- Brings the light of three indicator LEDs to the front of a drive tray.
- Datum: the part's own middle plane for x; y forward from the circuit board's shoulder; z up from the tray's underside.
- LEDs: on the middle plane at y 20.2, 21.2 and 22.2, shining up, tops at z 7.4.
- Steel shell: roof's inner face at z 10, side wall's inner face at x 1.3. Their shared corner is open over 4.5 mm at y 46.4 and 81.4, from x 0.2 outwards and z 8 upwards.
- Nothing may stand outside the shell's faces, at x 1.8 and z 10.5, because it slides in a cage.
- A drive holder, 4.6 mm long, sits below, up to z 8.4, with its middle at y 40, 52, 70 or 90.
- Exit: a 1.6 mm hole at z 7.4, from y 101 to the front face at y 111.
- 0 to 65 °C; 20,000 a year.

The light must turn forwards, run 90 mm under the roof and drop to the exit. Clear polycarbonate does this in one moulding and stands 65 °C.

A 45° face reflects the LEDs' light into a 1.4 mm round rod at z 9.25; the third LED's middle lies 0.15 mm past the face, so it loses most. The foot stands 0.3 mm above the LEDs, so that they are never pressed. The rod clears both the roof and the drive holder. Between y 92.1 and 101.4 it steps down by 1.85 mm in bends of 10 mm radius, gentle enough to keep most of the light inside, and ends 0.1 mm behind the front face.

Two lugs, 4.3 mm long, pass through the open corners. They are moulded flat, then heat-staked into heads that stay inside the shell's outer faces. The heads reach down to z 8, but stand at least 1.1 mm clear of the drive holder's four places along the tray. Their necks are 1.1 mm high, to leak less light than full-height ones would; they still open 29 % of the rod's girth over 4.3 mm each, so a good part of the light can leak there. I expect 3 to 11 % of the light to arrive, depending on the LED; this needs a test.

The part in FreeCAD (millimetres):

```python
"""Light pipe. About its middle plane. A 45 degree mirror turns the light of three LEDs into the rod; two lugs are heat-staked in the shell's notches. They are drawn staked; the mould makes them flat, of the same volume."""

import math

import FreeCAD as App
import Part
from FreeCAD import Vector

H = 10.5
T = 0.5
SHELL_L = 102.4
NOTCH_YS, NOTCH_L, NOTCH_X, NOTCH_Z = (46.4, 81.4), 4.5, 14.8, 8
COMB_T = 0.05
PLAY = 0.1
BEZEL_Y = SHELL_L + COMB_T
BULB_L = 8.6
BOARD_T = 1
SPACER_H = 3
BOARD_Z = H - T - SPACER_H - BOARD_T
PIPE_D, PIPE_X, PIPE_Z, NOSE_Z, JOG_YS = 1.4, 14.6, 9.25, 7.4, (93.5, 100)
BEND_R = 10
LED_H = 0.4
FOOT_LAND = 0.2
MIRROR_Y = 20
FOOT_YS = (23.2, 28)
FOOT_Z = BOARD_Z + BOARD_T + LED_H + 3 * PLAY
NECK_ZS = (8.7, 9.8)  # a lug's neck is as thin as will fill, so that less light leaks into it
STAKE = [(15.5, NECK_ZS[0]), (15.5, NOTCH_Z), (16.3, NOTCH_Z), (16.3, 8.8), (15.5, 10.35), (NOTCH_X, 10.35), (NOTCH_X, 10), (15, 10), (15.2, NECK_ZS[1])]  # x, z of its head; x is from the tray's middle plane, as are PIPE_X and NOTCH_X

top, land = PIPE_Z + PIPE_D / 2, FOOT_Z + FOOT_LAND

# the rod's path, with a bend at each end of the jog
angle = math.atan2(PIPE_Z - NOSE_Z, JOG_YS[1] - JOG_YS[0])
tangent = BEND_R * math.tan(angle / 2)
along = Vector(0, tangent * math.cos(angle), -tangent * math.sin(angle))
to_mid = Vector(0, BEND_R * math.sin(angle / 2), BEND_R * math.cos(angle / 2))

start = Vector(0, FOOT_YS[1], PIPE_Z)
bend1_start = Vector(0, JOG_YS[0] - tangent, PIPE_Z)
bend1_mid = bend1_start - Vector(0, 0, BEND_R) + to_mid
bend1_end = Vector(0, JOG_YS[0], PIPE_Z) + along
bend2_start = Vector(0, JOG_YS[1], NOSE_Z) - along
bend2_end = Vector(0, JOG_YS[1] + tangent, NOSE_Z)
bend2_mid = bend2_end + Vector(0, 0, BEND_R) - to_mid
end = Vector(0, BEZEL_Y + BULB_L - PLAY, NOSE_Z)

path = Part.Wire([
    Part.LineSegment(start, bend1_start).toShape(),
    Part.Arc(bend1_start, bend1_mid, bend1_end).toShape(),
    Part.LineSegment(bend1_end, bend2_start).toShape(),
    Part.Arc(bend2_start, bend2_mid, bend2_end).toShape(),
    Part.LineSegment(bend2_end, end).toShape(),
])
profile = Part.Wire([Part.makeCircle(PIPE_D / 2, start, Vector(0, 1, 0))])
pipe = path.makePipeShell([profile], True, False)

foot_points = [(MIRROR_Y, land), (MIRROR_Y, FOOT_Z), (FOOT_YS[0], FOOT_Z), (FOOT_YS[1], top - PIPE_D), (FOOT_YS[1], top), (MIRROR_Y + top - land, top)]
foot_wire = Part.makePolygon([Vector(-PIPE_D / 2, y, z) for y, z in foot_points + foot_points[:1]])
foot = Part.Face(foot_wire).extrude(Vector(PIPE_D, 0, 0))
pipe = pipe.fuse(foot)

lug_points = [(0, NECK_ZS[0]), *[(x - PIPE_X, z) for x, z in STAKE], (0, NECK_ZS[1])]
lug_l = NOTCH_L - 2 * PLAY
for y in NOTCH_YS:
    lug_wire = Part.makePolygon([Vector(x, y - lug_l / 2, z) for x, z in lug_points + lug_points[:1]])
    lug = Part.Face(lug_wire).extrude(Vector(0, lug_l, 0))
    pipe = pipe.fuse(lug)

result = pipe.removeSplitter()
Part.show(result)
```
